- Ties an upright post to a long horizontal tube that runs past its end, in a machine's side frame. One plate lies on each face of the joint.
- Datum: where the two centre lines cross. Both tubes are 50 mm square with flush faces.
- M10 through bolts: in the long tube 102 mm either side of the datum; in the post 55 and 105 mm from it.
- Each bolt clamps with 20 kN.
- Load: a run into the end stop pushes 950 N along the frame. Five posts share it, which gives about 50 N m at each joint, or 25 N m per plate.
- A moving carriage plate passes 30 mm from the tubes' faces; bolt heads are 9 mm high.
- Indoors, dust and sparks; 288 needed a year.

The joint has to resist the post leaning along the frame, so the plate spreads its bolts wide: 204 mm apart on the long tube and two in line on the post. The outline follows them. It has a 260 × 50 foot flush with the long tube, and sloping edges up to a 50 mm top, 130 mm above the datum.

It is laser cut from 4.76 mm S235 with 11 mm holes and 3 mm corner radii, then powder coated. A moment of 25 N m over the 204 mm bolt spacing is only 123 N. The post's two bolts are the harder worked: they are 50 mm apart, so the same moment puts 500 N on each. That is still well below the 2 kN that 20 kN of clamping holds by friction, even at a coefficient of 0.1. With its bolt head the plate stands 13.8 mm off the tube, inside the 30 mm. It is symmetrical, so one shape fits top and bottom, inside and outside.

The model, in FreeCAD:

```python
"""Post gusset."""

import FreeCAD as App
import Part
from FreeCAD import Vector

PLATE = 4.76
CLEAR = {3: 3.4, 4: 4.5, 5: 5.5, 6: 6.6, 8: 9, 10: 11, 12: 13}
TUBE = 50
HALF = TUBE / 2
GUSSET_REACH, GUSSET_BOLT, POST_BOLTS = 130, 102, (55, 105)  # from where the tubes' centre lines cross


half = [(GUSSET_REACH, -HALF), (GUSSET_REACH, HALF), (HALF, GUSSET_REACH)]
points = [Vector(x, y, 0) for x, y in half + [(-x, y) for x, y in half[::-1]]]
p = Part.Face(Part.makePolygon(points + points[:1])).extrude(Vector(0, 0, PLATE))
corners = [e for e in p.Edges if e.BoundBox.ZLength > PLATE / 2]
p = p.makeFillet(3, corners)

holes = [
    Part.makeCylinder(CLEAR[10] / 2, PLATE + 2, Vector(x, y, -1))
    for x, y in [(-GUSSET_BOLT, 0), (GUSSET_BOLT, 0), *((0, y) for y in POST_BOLTS)]
]
p = p.cut(holes)

result = p
Part.show(result)
```
